Above a threshing drum we need a removable lid that keeps grain and straw in, and that a farmer can take off in the field to clear a blockage. With the drum's axis as datum, the spike tips turn at a 180 mm radius and 1,150 rpm, guide vanes fixed inside the lid need at least 30 mm of depth outside a 200 mm radius, and the hopper below is 994 mm wide with level flanges 60 mm above the axis, carrying M8 nuts 264 mm in front and 257 mm behind, at 425 mm either side of the middle. Grain strikes it at about 22 m/s, it stands out in sun and rain, and 400 a year are needed.

An arch is stiff in thin sheet and follows the drum, so the lid is one 158 degree arc of 235 mm outside radius in 1.2 mm steel. Its centre sits 18 mm above and 5 mm in front of the drum's axis. The gap to the spike tips is then about 53 mm at the rear foot and 72 mm at the top, which leaves the vanes their depth.

Each foot turns outward into a 40 mm flange that lies flat on the hopper. Four 9 mm holes take M8 x 16 hexagon bolts, so the lid comes off only with a 13 mm spanner. Screws with wings would need no tool in the field, but bare hands could then open the lid over spikes that turn at 1,150 rpm, and nothing stops the drum. The bolts don't stop the drum either, so a weatherproof warning sign above each flange tells the farmer to switch the engine off and wait until the drum stands still before undoing them. The model below shows only the four holes, as the bolts and the signs are separate pieces.

The blank is a plain rectangle, roughly 994 x 730 mm, cut by laser, rolled and folded. DC01 is soft and rolls evenly, but rusts when bare, so the lid is painted. A pressed lid would need a tool of that size, which 400 a year cannot pay for. The ends stay open and are closed by separate plates.

The part in build123d (millimetres):

```python
"""Drum cover. The origin is the arc's centre, 18 above and 5 in front of the drum's axis; x runs to the rear, z up."""

import math
from build123d import *

CUT = Mode.SUBTRACT


def polar(r, angle, about=(0, 0)):
    return about[0] + r * math.cos(math.radians(angle)), about[1] + r * math.sin(math.radians(angle))


CLEAR = {5: 5.5, 6: 6.6, 8: 9, 10: 11, 12: 13.5, 14: 15.5}  # ISO 273 clearance holes
WALL_Y = 497
SKIN = 1.2
BODY_TOP = 60
COVER_AT, COVER_R, COVER_LIP = (-5, 18), 235, 40
COVER_SCREWS = [(x, way * 425) for x in (-264, 257) for way in (-1, 1)]  # M8 x 16 hexagon bolts: the lid must not open without a tool


def edges_through(points, closed=False):
    """Lines through the points, with an arc at each point that has a radius."""
    flat, corners = [Vector(*p[:2]) for p in points], []
    for k, p in enumerate(points):
        if len(p) < 3 or not closed and k in (0, len(points) - 1):
            corners.append([flat[k]])
            continue
        a, b = (flat[k - 1] - flat[k]).normalized(), (flat[(k + 1) % len(flat)] - flat[k]).normalized()
        half = math.acos(a.dot(b)) / 2
        run = p[2] / math.tan(half)
        corners.append([flat[k] + a * run, flat[k] + (a + b).normalized() * (p[2] / math.sin(half) - p[2]), flat[k] + b * run])
    edges = []
    for this, following in zip(corners, corners[1:] + [corners[0] if closed else None]):
        edges += [Edge.make_three_point_arc(*this)] if len(this) == 3 else []
        edges += [Edge.make_line(this[-1], following[0])] if following and (following[0] - this[-1]).length > 1e-6 else []
    return edges


def face_of(edges):
    face = Face(Wire(edges))
    return face if face.normal_at().Z > 0 else -face


def poly(*points):
    return face_of(edges_through(points, True))


def rect(x0, x1, y0, y1, r=0):
    return poly(*[(x, y, r) if r else (x, y) for x, y in ((x0, y0), (x1, y0), (x1, y1), (x0, y1))])


def disc(d, at=(0, 0)):
    return Pos(*at) * Face(Wire.make_circle(d / 2))


def discs(d, spots):
    return [disc(d, at) for at in spots]


def sector(r0, r1, a0, a1, about=(0, 0)):
    inner, outer = ([polar(r, a, about) for a in (a0, (a0 + a1) / 2, a1)] for r in (r0, r1))
    return face_of([Edge.make_three_point_arc(*outer), Edge.make_line(outer[2], inner[2]), Edge.make_three_point_arc(*inner[::-1]), Edge.make_line(inner[0], outer[0])])


def layer(plane, sketch, start, end, mode=Mode.ADD):
    """Extrudes a sketch, or a list of them, from start to end along the plane's normal."""
    faces = [plane.offset(start) * face for one in (sketch if isinstance(sketch, list) else [sketch]) for face in one.faces()]
    extrude(faces, amount=end - start, dir=plane.z_dir, mode=mode)


def across(sketch, y0, y1, mode=Mode.ADD):
    layer(Plane.XZ, sketch, -y1, -y0, mode)


def upward(sketch, z0, z1, mode=Mode.ADD):
    layer(Plane.XY, sketch, z0, z1, mode)


r, lift = COVER_R, BODY_TOP - COVER_AT[1]
start = math.degrees(math.asin((lift + 2 * SKIN) / (r + SKIN)))
foot = polar(r + SKIN, start)
with BuildPart() as cover:
    for way in (-1, 1):
        corner = (way * foot[0], foot[1])
        across([sector(SKIN, 2 * SKIN, *((180 + start, 270) if way > 0 else (270, 360 - start)), corner), rect(*sorted((corner[0], corner[0] + way * COVER_LIP)), lift, lift + SKIN)], -WALL_Y, WALL_Y)
    across(sector(r - SKIN, r, start, 180 - start), -WALL_Y, WALL_Y)
    upward(discs(CLEAR[8], [(x - COVER_AT[0], y) for x, y in COVER_SCREWS]), lift, lift + SKIN, CUT)

result = cover.part
```
